- One of two arms that swing a lid up and over the fixed shell in front of it. Datum: hinge axis; lengths in mm to the rear and up.
- Pin: 4 mm, in a clevis 12.6 wide; the pin turns with the arm.
- Lid: flat bosses facing down, 5 below the axis, for 3.5 mm screws 73 and 95 to the rear.
- The shell's edge is 54 to the rear and 11 above the axis. A slot 13.4 wide lets the arm past its lap.
- A deck lies 73 below the axis. Ribs 7 high run along it beside the arm, 6.8 from the arm's middle plane on one side and 8.8 on the other.
- Travel 110°. Stop ribs on the shell, about 40 to the rear, face down 4.5 above the axis.
- Lid moment 0.4 N m, shared by two arms; misuse against the stop.
- Splashed and submerged in pool water.
- 40,000 a year.

The arm has to get round the shell's edge, whose corner is 55 mm from the axis. A neck curved about the axis does it: every point keeps its radius as the lid turns, so one slot serves the whole travel. The inner radius of 58 clears the corner by almost 3 mm, and the outer one of 67 stays 6 mm off the deck. There the neck dips 1 mm between the deck's ribs, 0.8 mm from the nearer one, so the arm can't grow wider on that side.

From the neck a straight leg runs to the pin. It points 20° forward of straight down when shut, so after 110° it lies level and its upper face, 4.5 mm above the axis, meets the stop.

PBT-GF30 is stiff and stable in water, and moulding gives the curve for nothing. The section is 12 x 9 mm, grooved from both sides to a 2.8 mm web, which keeps walls even. The lid's 0.2 N m makes about 1.3 MPa; the rest is reserve for a lid forced against its stop. The 3.95 mm bore grips the pin.

The part in CadQuery (millimetres):

```python
"""Hinge arm. A gooseneck of I section that swings the lid up and over the fixed shell."""

import math
import cadquery as cq

HINGE_Y = 55
HINGE_Z = 207
LID_OPEN = 110
NECK_IN, ARM_W, ARM_T, FOOT_Z, FOOT_T, FOOT_SCREWS = 58, 12, 9, 202, 8, (-18, -40)  # gooseneck arms
CLEAR = {2.9: 3.2, 3.5: 3.8, 4.2: 4.5}


def lean(height, draft):
    return abs(height) * math.tan(math.radians(draft))


def polar(r, angle):
    return r * math.cos(math.radians(angle)), r * math.sin(math.radians(angle))


def pad(y0, y1, z0, z1, x0, x1, draft=0.7):
    """A rib, pad or pocket, of the given outline at x0, that narrows toward x1."""
    e = lean(x1 - x0, draft)
    return (
        cq.Workplane("YZ", origin=(x0, (y0 + y1) / 2, (z0 + z1) / 2))
        .rect(y1 - y0, z1 - z0)
        .workplane(offset=x1 - x0)
        .rect(y1 - y0 - 2 * e, z1 - z0 - 2 * e)
        .loft(ruled=True)
    )


def outline(plane, points):
    """A closed outline. A point is (x, y); [x, y] between two points lies on an arc that joins them."""
    path, through = plane.moveTo(*points[0]), None
    for p in points[1:]:
        if isinstance(p, list):
            through = tuple(p)
            continue
        path = path.threePointArc(through, p) if through else path.lineTo(*p)
        through = None
    return path.close()


def tapered(points0, x0, points1, x1):
    """A solid through two outlines, at x0 and x1."""
    first = outline(cq.Workplane("YZ", origin=(x0, 0, 0)), points0)
    return outline(first.workplane(offset=x1 - x0), points1).loft(ruled=True)


foot, mid, end = FOOT_Z - HINGE_Z, NECK_IN + ARM_T / 2, FOOT_SCREWS[1] - 5 - HINGE_Y
near, far = (y - HINGE_Y for y in FOOT_SCREWS)


def side(e):
    """The arm's outline, e inside its edge."""
    r0, r1, t, low, sole = NECK_IN + e, NECK_IN + ARM_T - e, ARM_T / 2 - e, 180 + LID_OPEN, foot - FOOT_T + e
    along, square = polar(1, low), polar(1, low + 90)

    def at(a, b):
        return along[0] * a + square[0] * b, along[1] * a + square[1] * b

    return [
        at(0, t),
        at(math.sqrt(r1 * r1 - t * t), t),
        list(polar(r1, 235)),
        (-math.sqrt(r1 * r1 - sole * sole), sole),
        (end + e, sole),
        (end + e, foot - e),
        (-math.sqrt(r0 * r0 - (foot - e) ** 2), foot - e),
        list(polar(r0, 235)),
        at(math.sqrt(r0 * r0 - t * t), -t),
        at(0, -t),
    ]


def groove(w, last=181.5 + LID_OPEN):
    return [
        polar(mid - w, 187.5),
        list(polar(mid - w, 230)),
        polar(mid - w, last),
        polar(mid + w, last),
        list(polar(mid + w, 230)),
        polar(mid + w, 187.5),
    ]


def pocket(y0, y1, web, h):
    return pad(y0, y1, foot - FOOT_T / 2 - h, foot - FOOT_T / 2 + h, ARM_W / 2, web)


# One half of the arm, with its boss, groove and pockets
half = tapered(side(0), 0, side(0.07), ARM_W / 2)
half = half.union(cq.Workplane("YZ").circle(11 / 2).extrude(ARM_W / 2, taper=0.7), clean=False)
half = half.cut(tapered(groove(1.8), 1.4, groove(1.9), ARM_W / 2), clean=False)
half = half.cut(
    pad(6, mid, -1.5, 1.5, ARM_W / 2, 1.4).rotate((0, 0, 0), (1, 0, 0), 180 + LID_OPEN), clean=False
)
for size in ((end + 1.5, -mid, 3.8, 1.6), (far + 4, near - 4, 1.4, 1.4), (near + 4, -mid, 1.4, 1.4)):
    half = half.cut(pocket(*size), clean=False)

arm = half.union(half.mirror("YZ"), clean=False)

# Pivot and foot screws
pivot = cq.Workplane("YZ", origin=(-10, 0, 0)).circle(3.95 / 2).extrude(20)
screws = (
    cq.Workplane("XY", origin=(0, 0, foot - FOOT_T - 0.1))
    .pushPoints([(0, near), (0, far)])
    .circle(CLEAR[3.5] / 2)
    .extrude(FOOT_T + 0.1 - foot)
)
arm = arm.cut(pivot, clean=False).cut(screws, clean=False)

result = arm
```
